- Needed: 300 a year of the upper body of a small racing quadcopter. It covers the electronics and motor wires, and retains the camera's holder.
- Datum: the ground under the middle of the four motors; z up, nose toward -y.
- It stands on a plate whose top is at z 20, with arms 6.2 mm wide to motors at x ±39.4, y ±33.4. Each arm carries three 0.7 mm wires. The motor bells are 13.5 mm across.
- A zip tie 2.5 mm wide, 40.4 mm from the middle, straps this body's fairing and the lower body's to each arm. Just beyond it, a motor guard stands 2 mm above the plate.
- The lower body's wall, 19.8 mm wide, reaches 1.6 mm up inside.
- Blades reach 26.3 mm from the motors' axes. They pass at x ±13.1 and beyond, no lower than z 28.8.
- A 31 mm square board, turned 45°, lies at z 22 to 23. A light strip 4.4 mm wide crosses at z 26 to 27. Both stick out at the sides.
- A screw ends at z 32, y 18.
- The nose leans back 35° from y -39.7, z 15.5. The camera's holder, 19.8 mm wide and reaching 28.4 mm up the nose's slope, is pushed forward against it with light spring force.
- A rear mount closes the tail at y 39.6. It has a groove 1.4 mm wide on each side for a rib of this body, and a block 6.6 mm wide that reaches forward through the roof's edge to y 38.2.
- A tail fin is glued on the roof, with two 2.4 mm pegs at y 26 and 33.
- Dry outdoor use, frequent crashes.

The blades allow 13.1 mm on each side, so the body is 22 mm wide and keeps 2.1 mm clear. PA12 from the powder bed gives 0.9 mm walls and hollow fairings in one piece, built roof up and blown out from below.

The roof lies at 32 mm and rises to 34.3 mm behind the middle, since a flat one would meet the screw that ends at z 32. A low slot at the sides clears the board, and windows 11.2 mm wide let the strip through.

At the nose, a rim 1.8 mm deep leaves an opening 18 mm wide. It overlaps the 19.8 mm camera holder by 0.9 mm on each side and keeps it in. A brow over the holder's top rises to z 39.9.

The arm fairings are 8.6 mm wide, with a 6.8 mm channel for the wires. Near the motor the channel narrows to a 4 x 3 mm gate, so that the fairing bears on the arm where a strap clamps it. A 1 mm lip keeps the strap on and passes about 2 mm under the blades.

The part in FreeCAD (millimetres):

```python
"""Top shell. Left and right are seen from ahead."""

import math
import FreeCAD as App
import Part
from FreeCAD import Vector

MOTOR_X, MOTOR_Y = 39.4, 33.4
ARM_LENGTH = math.hypot(MOTOR_X, MOTOR_Y)
SEAM = 20  # top of the plate, where the two shells meet
WALL = 0.9
PLAY = 0.2  # between printed pieces
ROOM = 0.3  # where the errors of two printed pieces add up
LEAD_IN = 0.4  # where printed pieces go together
STACK_PITCH = 25.5
BOARD_CORNER_R = 2.7
BOARD_SIDE = STACK_PITCH + 2 * BOARD_CORNER_R
TOP_HALF = 11
ROOF_Z = 32
ROOF_EDGE = 0.7
TAIL_EDGE = 1
NOSE_Y, NOSE_Z, CAMERA_TILT = -39.7, 15.5, 35  # the nose's lower edge, and its lean
NOSE_NORMAL = Vector(0, -math.cos(math.radians(CAMERA_TILT)), math.sin(math.radians(CAMERA_TILT)))
NOSE_UP = Vector(0, math.sin(math.radians(CAMERA_TILT)), math.cos(math.radians(CAMERA_TILT)))
TAIL_Y, CHIN_Y = 39.5, -28.5
ROOF_BREAK_Y, ROOF_APEX, ROOF_TAIL_Z, ROOF_NOSE_Z = 4, (0, 22, 34.3), 31, 31
BROW_PEAK, BROW_CORNER, BROW_FOOT = (0, 29.8), (7.9, 27.1), (10.3, 19)  # across and up the nose
BROW_TIP, BROW_SIDE = (0, 1.2, ROOF_Z), (8.5, -10, ROOF_Z)
RIM_DEPTH, RIM_W = 1.8, 1.1
NOSE_OPENING = [(9, RIM_W), (9, 16.5), (7.1, 26.3), (0, 28.7)]  # half of it, across and up the nose
WINDOW_HALF, WINDOW_TOP = 5.6, 29.6
LAP_H = 1.6
TAIL_RIB, TAIL_RIB_X = 1, 7.6  # ribs that key the rear mount
FAIRING_HALF, FAIRING_TOP, FAIRING_EDGE = 4.3, 25.7, 0.9
FAIRING_ROOT_U, FAIRING_END_U, LIP_U, LIP_H = 14.6, 44.6, 42.3, 1
RIDGE_TIP_U, RIDGE_Z, RIDGE_HALF = 41.4, 30.4, 3.7
KEEL_ROOT_U = 8
BELL_GAP, RIDGE_SINK = 1.2, 0.4
FOOT_RELIEF = (5.4, 4.4)  # the slanted foot beside the board's corner: along and up
WIRE_GATE = (4, 3)
TIE_U = 40.4
TIE_W = 2.5
JAW_U = TIE_U - TIE_W / 2  # from here on both fairings bear on the arm, so that the tie clamps it
GUARD_TOP = 2
BELL_D = 13.5
MOTOR_H = 8.5
FIN_TIP_Z = 45
PEG_D = 2.4
PEG_Y = (26, 33)
RAMP_HALF, RAMP = 3.3, [(38.2, 32), (38.2, 36.2), (39.5, 39.1), (40.6, 39.1), (43, 35), (43, 32)]


def both_sides(half):
    """An outline that is symmetric about its second axis, from its right half."""
    return half + [(-a, b) for a, b in reversed(half) if a]


def on_nose(across, up, depth=0.0):
    return Vector(across, NOSE_Y, NOSE_Z) + NOSE_UP * up - NOSE_NORMAL * depth


def prism(points, along):
    """A polygon, extruded."""
    return Part.Face(Part.makePolygon(points + [points[0]])).extrude(along)


def along_arm(section, u0, u1):
    """A section (v, z) across the arm, extruded along x."""
    return prism([Vector(u0, v, z) for v, z in section], Vector(u1 - u0, 0, 0))


def four_arms(solid):
    """A solid drawn along x, on the rear right arm and mirrored to the other three."""
    angle = math.degrees(math.atan2(MOTOR_Y, MOTOR_X))
    mirrored = solid.mirror(Vector(0, 0, 0), Vector(0, 1, 0))
    places = [(solid, angle), (mirrored, 180 - angle), (mirrored, -angle), (solid, 180 + angle)]
    return [s.rotated(Vector(0, 0, 0), Vector(0, 0, 1), turn) for s, turn in places]


def trimmed(solid, point, normal):
    """Cuts off all that lies beyond a plane, on the side its normal points to."""
    size = 200
    beyond = Part.makeBox(2 * size, 2 * size, size, Vector(-size, -size, 0))
    place = App.Placement(point, App.Rotation(Vector(0, 0, 1), normal))
    return solid.cut(beyond.transformed(place.toMatrix()))


def faceted(box, facets, inset=0.0):
    """A block (half width, y0, y1, z0, z1) with facets cut off both sides; each facet is three points, and inset moves it inward."""
    half, y0, y1, z0, z1 = box
    solid = Part.makeBox(2 * half, y1 - y0, z1 - z0, Vector(-half, y0, z0))
    inside = Vector(0, (y0 + y1) / 2, z0)
    for points in facets:
        for side in (1, -1):
            a, b, c = [Vector(side * x, y, z) for x, y, z in points]
            normal = (b - a).cross(c - a)
            normal.normalize()
            if normal.dot(a - inside) <= 0:
                normal = normal * -1
            solid = trimmed(solid, a - normal * inset, normal)
            if abs(normal.x) < 1e-9:
                break
    return solid


def behind_nose(solid, depth):
    return trimmed(solid, on_nose(0, 0, depth), NOSE_NORMAL)


def canopy(inset=0.0):
    """The top shell's body with its brow; with an inset, the room inside it, open below and behind."""
    shoulder, tail = (TOP_HALF, ROOF_BREAK_Y, ROOF_Z), (TOP_HALF, TAIL_Y, ROOF_TAIL_Z)
    roof = [
        [(0, 0, ROOF_Z), (1, 0, ROOF_Z), (0, 1, ROOF_Z)],
        [(0, BROW_SIDE[1], ROOF_Z), BROW_SIDE, (0, CHIN_Y, ROOF_NOSE_Z)],
        [(TOP_HALF, 0, ROOF_Z - ROOF_EDGE), (TOP_HALF - ROOF_EDGE, 0, ROOF_Z), (TOP_HALF, 1, ROOF_Z - ROOF_EDGE)],
    ]
    hump = [
        [(0, ROOF_BREAK_Y, ROOF_Z), shoulder, ROOF_APEX],
        [shoulder, ROOF_APEX, tail],
        [(TOP_HALF, ROOF_BREAK_Y, ROOF_Z - ROOF_EDGE), (TOP_HALF - ROOF_EDGE, ROOF_BREAK_Y, ROOF_Z), (TOP_HALF, TAIL_Y, ROOF_TAIL_Z - TAIL_EDGE)],
    ]
    peak, corner, foot = on_nose(*BROW_PEAK), on_nose(*BROW_CORNER), on_nose(*BROW_FOOT)
    brow = [[peak, corner, BROW_TIP], [corner, BROW_SIDE, BROW_TIP], [corner, foot, BROW_SIDE]]
    half, low = TOP_HALF - inset, SEAM - inset
    front = faceted((half, NOSE_Y, ROOF_BREAK_Y, low, FIN_TIP_Z), roof, inset)
    rear = faceted((half, ROOF_BREAK_Y, TAIL_Y + inset, low, FIN_TIP_Z), hump, inset)
    cowl = faceted((BROW_FOOT[0] - inset, NOSE_Y, ROOF_BREAK_Y, ROOF_Z - 4, FIN_TIP_Z), brow, inset)
    return behind_nose(front.fuse(rear).fuse(cowl).removeSplitter(), RIM_DEPTH if inset else 0)


def fairing_section(grow=0.0):
    """Across an upper fairing, as (v, z)."""
    half, top, edge = FAIRING_HALF + grow, FAIRING_TOP + grow, FAIRING_EDGE + 0.6 * grow
    return both_sides([(half, SEAM), (half, top - edge), (half - edge, top)])


def upper_fairing():
    fairing = along_arm(fairing_section(), FAIRING_ROOT_U, LIP_U)
    # the lip that keeps the zip tie on
    lip = both_sides([(FAIRING_HALF, SEAM + GUARD_TOP + ROOM), (FAIRING_HALF + LIP_H / 2, SEAM + GUARD_TOP + LIP_H), *fairing_section(LIP_H)[1:3]])
    fairing = fairing.fuse(along_arm(lip, LIP_U, FAIRING_END_U))
    fairing = fairing.cut(Part.makeCylinder(BELL_D / 2 + BELL_GAP, 2 * MOTOR_H, Vector(ARM_LENGTH, 0, SEAM - MOTOR_H)))
    # the ridge
    ridge_foot = FAIRING_TOP - RIDGE_SINK
    left, right = Vector(FAIRING_ROOT_U, -RIDGE_HALF, ridge_foot), Vector(FAIRING_ROOT_U, RIDGE_HALF, ridge_foot)
    root = Part.makePolygon([left, right, Vector(FAIRING_ROOT_U, 0, RIDGE_Z), left])
    ridge = Part.makeLoft([root, Part.Vertex(RIDGE_TIP_U, 0, ridge_foot)], True, True)
    return fairing.fuse(ridge).removeSplitter()


# for the motor wires
way = along_arm(fairing_section(-WALL), KEEL_ROOT_U, JAW_U)
way = way.fuse(Part.makeBox(ARM_LENGTH - JAW_U, *WIRE_GATE, Vector(JAW_U, -WIRE_GATE[0] / 2, SEAM)))
relief = prism(
    [Vector(FAIRING_ROOT_U, 0, SEAM), Vector(FAIRING_ROOT_U + FOOT_RELIEF[0], 0, SEAM), Vector(FAIRING_ROOT_U, 0, SEAM + FOOT_RELIEF[1])],
    Vector(0, -FAIRING_HALF, 0),
)
fairings, foot = four_arms(upper_fairing()), SEAM + LAP_H + PLAY

shell = canopy()
for fairing in fairings:
    shell = shell.fuse(fairing)
shell = shell.removeSplitter().cut(canopy(WALL))
for gap in four_arms(way) + four_arms(relief):
    shell = shell.cut(gap)
shell = shell.cut(prism([on_nose(a, b) for a, b in both_sides(NOSE_OPENING)], NOSE_NORMAL * -RIM_DEPTH))

# room for the controller
side = BOARD_SIDE + 1
room = Part.makeBox(side, side, FAIRING_TOP - WALL - SEAM, Vector(-side / 2, -side / 2, SEAM))
shell = shell.cut(room.rotated(Vector(0, 0, 0), Vector(0, 0, 1), 45))

# side windows
shell = shell.cut(Part.makeBox(2 * TOP_HALF, 2 * WINDOW_HALF, WINDOW_TOP - SEAM, Vector(-TOP_HALF, -WINDOW_HALF, SEAM)))

# ribs that key the rear mount
rib = [
    (TAIL_RIB_X, foot + 2 * LEAD_IN),
    (TAIL_RIB_X + 2 * LEAD_IN, foot),
    (TOP_HALF - WALL / 2, foot),
    (TOP_HALF - WALL / 2, ROOF_TAIL_Z - WALL / 2),
    (TAIL_RIB_X, ROOF_TAIL_Z + WALL / 2),
]
for side in (1, -1):
    shell = shell.fuse(prism([Vector(side * x, TAIL_Y, z) for x, z in rib], Vector(0, -TAIL_RIB, 0)))
shell = shell.removeSplitter()

# notch for the rear mount, a hole and a slot for the fin's pegs
notch_half, notch_depth = RAMP_HALF + PLAY, TAIL_Y - RAMP[0][0] + PLAY
notch = Part.makeBox(2 * notch_half, 2 * notch_depth, 6, Vector(-notch_half, TAIL_Y - notch_depth, WINDOW_TOP))
peg_r = PEG_D / 2 + PLAY
hole = Part.makeCylinder(peg_r, 6, Vector(0, PEG_Y[0], WINDOW_TOP))
y0, y1 = PEG_Y[1] - ROOM, PEG_Y[1] + ROOM
a, b = Vector(peg_r, y0, WINDOW_TOP), Vector(peg_r, y1, WINDOW_TOP)
c, d = Vector(-peg_r, y1, WINDOW_TOP), Vector(-peg_r, y0, WINDOW_TOP)
outline = Part.Wire([
    Part.LineSegment(a, b).toShape(),
    Part.Arc(b, Vector(0, y1 + peg_r, WINDOW_TOP), c).toShape(),
    Part.LineSegment(c, d).toShape(),
    Part.Arc(d, Vector(0, y0 - peg_r, WINDOW_TOP), a).toShape(),
])
slot = Part.Face(outline).extrude(Vector(0, 0, 6))
shell = shell.cut(notch).cut(hole).cut(slot)

result = shell.removeSplitter()
Part.show(result)
```
